On top of a panel-washing robot, this part carries a hose boom's hollow spindle and joins it to a water valve at 6 bar. From the swivel axis and the mounting face, four M6 screws lie at (±48, ±25); the spindle enters from above with a 13 mm M20 × 1.5 end, a 34 mm flange and, under it, a 17.5 × 2 O-ring on a 17.9 mm neck; the cartridge valve enters from below with a short M16 × 1.5 thread and a 10 mm nose 18.5 mm long, sealed at 15.8 mm, and lets water out sideways at 10 mm. A G1/8 fitting leaves forward at x 21 mm, 10 mm up, and a hand on the boom can load the spindle with 160 N m from any side; 200 a year.

One block can be both bracket and manifold, which saves hoses and joints. I mill it from 6061-T6 and anodise it.

The block is 78 × 74 × 36 mm. Its height leaves 4.5 mm between the valve's nose and the spindle's end for the water. The valve's O-ring seals in a 10 mm bore, with a 30 degree lead-in, and parts inlet from outlet. A wider gallery below it collects the outgoing water. Two 5 mm drillings meet to take it to the G1/8 port; the open end of one gets an M6 plug.

At the top, a recess 21.1 mm across squeezes the spindle's O-ring by 20 %. A taper 22.4 mm wide leads the ring in without cutting it.

The flange is 120 × 74 × 6 mm. With the boom to the rear, the two rows of screws take 160 N m / 50 mm, about 1.6 kN a screw; with it to the side, 160 N m / 96 mm, about 0.83 kN a screw. The worst lies between, some 28 degrees off the rear, where one screw takes √(1.6² + 0.83²) = 1.8 kN, which bends the flange to roughly 73 MPa, about a quarter of the alloy's yield strength. Its 3 mm blends into the block ease that corner.

The part in CadQuery (millimetres):

```python
"""Swivel foot."""

import math
import cadquery as cq

SIDES = (-1, 1)  # left, right
CLEAR = {3: 3.4, 4: 4.5, 5: 5.5, 6: 6.6, 8: 9}  # ISO 273 medium
FOOT_W = 120
FOOT_L = 74
FOOT_T = 6
FOOT_BLOCK = 78
FOOT_H = 36
FOOT_R = 3
FOOT_SCREWS = [(u * 48, v * 25) for u in SIDES for v in SIDES]
OUTLET_X, OUTLET_Z = 21, 10
VALVE_THREAD = 7
VALVE_GALLERY = 12.5
VALVE_BORE = 10
PORT_DEPTH = 18
PORT_THREAD = 15.5
PORT_SEAL_D = 21.1
PORT_SEAL_L = 3
PORT_LEAD_IN = 22.4  # a 30 degree taper, wider than the O-ring on the spindle
G18 = (9.73, 0.907)


def tapped(plane, d, depth, pitch):
    """Blind threads, drilled three pitches deeper."""
    thread = cq.Workplane(plane).circle(d / 2).extrude(depth)
    drill = cq.Workplane(plane).circle((d - pitch) / 2).extrude(depth + 3 * pitch)
    return thread.union(drill)


VALVE_LEAD_IN = VALVE_BORE + 1.2

foot = (
    cq.Workplane("XY")
    .box(FOOT_W, FOOT_L, FOOT_T, centered=(True, True, False))
    .edges("|Z")
    .fillet(5)
    .union(cq.Workplane("XY").box(FOOT_BLOCK, FOOT_L, FOOT_H, centered=(True, True, False)))
)
# the block's shoulders, and its blends into the flange
foot = (
    foot.edges("|Y")
    .edges(cq.selectors.BoxSelector((-FOOT_BLOCK / 2 - 1, -FOOT_L, 1), (FOOT_BLOCK / 2 + 1, FOOT_L, FOOT_H + 1)))
    .fillet(FOOT_R)
)
foot = foot.cut(cq.Workplane("XY").pushPoints(FOOT_SCREWS).circle(CLEAR[6] / 2).extrude(FOOT_T))

valve_taper = (VALVE_LEAD_IN - VALVE_BORE) / 2 / math.tan(math.radians(30))
port_taper = (PORT_LEAD_IN - PORT_SEAL_D) / 2 / math.tan(math.radians(30))
cavity = (
    cq.Workplane("XZ")
    .polyline([
        (0, 0),
        # the valve's cavity: M16 x 1.5, the outlet's gallery, and a reamed bore for the O-ring on its nose
        (16 / 2, 0),
        (16 / 2, VALVE_THREAD),
        (14.5 / 2, VALVE_THREAD),
        (14.5 / 2, VALVE_GALLERY),
        (VALVE_LEAD_IN / 2, VALVE_GALLERY),
        (VALVE_BORE / 2, VALVE_GALLERY + valve_taper),
        (VALVE_BORE / 2, FOOT_H - PORT_DEPTH),
        # M20 x 1.5 for the spindle
        (18.5 / 2, FOOT_H - PORT_DEPTH),
        (18.5 / 2, FOOT_H - PORT_THREAD),
        (20 / 2, FOOT_H - PORT_THREAD),
        (20 / 2, FOOT_H - PORT_SEAL_L),
        # its O-ring is squeezed 20%
        (PORT_SEAL_D / 2, FOOT_H - PORT_SEAL_L),
        (PORT_SEAL_D / 2, FOOT_H - port_taper),
        (PORT_LEAD_IN / 2, FOOT_H),
        (0, FOOT_H),
    ])
    .close()
    .revolve(360, (0, 0), (0, 1))
)
foot = foot.cut(cavity)

outlet = cq.Plane(origin=(OUTLET_X, FOOT_L / 2, OUTLET_Z), xDir=(1, 0, 0), normal=(0, -1, 0))
foot = foot.cut(tapped(outlet, G18[0], 8, G18[1]))
foot = foot.cut(cq.Workplane(outlet).circle(5 / 2).extrude(FOOT_L / 2))

# cross drilling, plugged
foot = foot.cut(cq.Workplane("YZ", origin=(0, 0, OUTLET_Z)).circle(5 / 2).extrude(FOOT_BLOCK / 2))
foot = foot.cut(cq.Workplane("YZ", origin=(FOOT_BLOCK / 2 - 8, 0, OUTLET_Z)).circle(6 / 2).extrude(8 + FOOT_R))

result = foot
```
